We need a link that pushes the middle joint of a finger closed in a powered hand trainer, and pulls it open again.

1. With the finger straight, its ends lie 2.5 mm forward of the knuckle's axis and 46.8 mm toward the back of the hand, and 47.5 mm forward and 18.9 mm toward the back.
2. At the first end it firmly carries a steel journal on a 2.5 mm stem, on which a rocker arm turns.
3. At the second end an acetal bush of 5.04 mm outside diameter is pressed in.
4. At the first end a side plate moves past the link's inner face at 0.5 mm. Nothing may stand out there.
5. The load is 19 N, pushing or pulling.
6. 200 a year.

The end positions differ by 45 and 27.9 mm, which puts the holes 52.95 mm apart. The link is cut by laser from 1.5 mm 6061 sheet, and the holes are reamed.

Pushing makes buckling the case to check. With a 4.5 mm waist, the second moment across the sheet is 4.5 x 1.5³ / 12 = 1.27 mm⁴. The buckling load is π² x 69,000 x 1.27 / 52.95² = about 310 N, sixteen times the 19 N.

The two holes differ. One is 5 mm for the pressed bush. The other is 2.5 mm for the journal's stem, with a countersink 0.4 mm deep on the inner face. The stem is staked into it and ends flush, because the side plate passes only 0.5 mm away. Both eyes are 7.8 mm across and blend into the waist with 6 mm radii.

CAD program (FreeCAD, mm):

```python
"""Medium push link. The origin is the middle of the first end's hole, on the inner face; X runs to the second end, and Z away from the side plate."""

import FreeCAD as App
import Part
from FreeCAD import Vector
from math import acos, atan2, cos, dist, hypot, pi, radians, sin

PHALANX = {"Short": 35, "Medium": 43, "Long": 47}  # knuckle to middle joint
STEM_D = 2.5
ROCKER_AT, PUSH_EYE = (2.5, -31.5), (4.5, -18.9)  # from the knuckle, and from the middle joint
PUSH_ARM = (15.3, 0)  # length, angle
LINK_T, LINK_EYE_R, LINK_WAIST, LINK_NECK, LINK_BLEND = 1.5, 3.9, 4.5, 6.5, 6
BUSH_D = 5
RIVET_SINK = 0.4


def on_arc(radius, angle, centre=(0, 0)):
    return centre[0] + radius * sin(radians(angle)), centre[1] - radius * cos(radians(angle))


def polar(centre, radius, angle):
    return Vector(centre[0] + radius * cos(angle), centre[1] + radius * sin(angle), 0)


def link_length(size):
    """Between the eyes of a finger's push link."""
    return dist((PHALANX[size] + PUSH_EYE[0], PUSH_EYE[1]), on_arc(*PUSH_ARM, ROCKER_AT))


def lever_outline(length):
    """Two round eyes, each blended into the straight waist between them."""
    side = LINK_WAIST / 2 + LINK_BLEND
    neck = (LINK_NECK, -side)

    # Normal of the short line that touches both the eye and the blend
    normal = atan2(-side, LINK_NECK) - acos((LINK_EYE_R + LINK_BLEND) / hypot(LINK_NECK, side))
    eye = polar((0, 0), LINK_EYE_R, normal)
    blend = polar(neck, -LINK_BLEND, normal)
    middle = polar(neck, -LINK_BLEND, (normal - pi / 2) / 2)
    waist = Vector(LINK_NECK, -LINK_WAIST / 2, 0)

    def far(p):
        return Vector(length - p.x, p.y, 0)

    def upper(p):
        return Vector(p.x, -p.y, 0)

    edges = [
        Part.Arc(upper(eye), Vector(-LINK_EYE_R, 0, 0), eye).toShape(),
        Part.LineSegment(eye, blend).toShape(),
        Part.Arc(blend, middle, waist).toShape(),
        Part.LineSegment(waist, far(waist)).toShape(),
        Part.Arc(far(waist), far(middle), far(blend)).toShape(),
        Part.LineSegment(far(blend), far(eye)).toShape(),
        Part.Arc(far(eye), Vector(length + LINK_EYE_R, 0, 0), upper(far(eye))).toShape(),
        Part.LineSegment(upper(far(eye)), upper(far(blend))).toShape(),
        Part.Arc(upper(far(blend)), upper(far(middle)), upper(far(waist))).toShape(),
        Part.LineSegment(upper(far(waist)), upper(waist)).toShape(),
        Part.Arc(upper(waist), upper(middle), upper(blend)).toShape(),
        Part.LineSegment(upper(blend), upper(eye)).toShape(),
    ]
    return Part.Wire(edges)


def lever(length, holes):
    """A flat arm or link along X with a hole in each end. A rivet's hole is countersunk from below."""
    part = Part.Face(lever_outline(length)).extrude(Vector(0, 0, LINK_T))
    for x, diameter in zip((0, length), holes):
        part = part.cut(Part.makeCylinder(diameter / 2, LINK_T + 2, Vector(x, 0, -1)))
    rims = [
        e for e in part.Edges
        if isinstance(e.Curve, Part.Circle) and abs(2 * e.Curve.Radius - STEM_D) < 0.01 and e.BoundBox.ZMax < 0.01
    ]
    return part.makeChamfer(RIVET_SINK, rims)


size = "Medium"

result = lever(link_length(size), (STEM_D, BUSH_D))
Part.show(result)
```
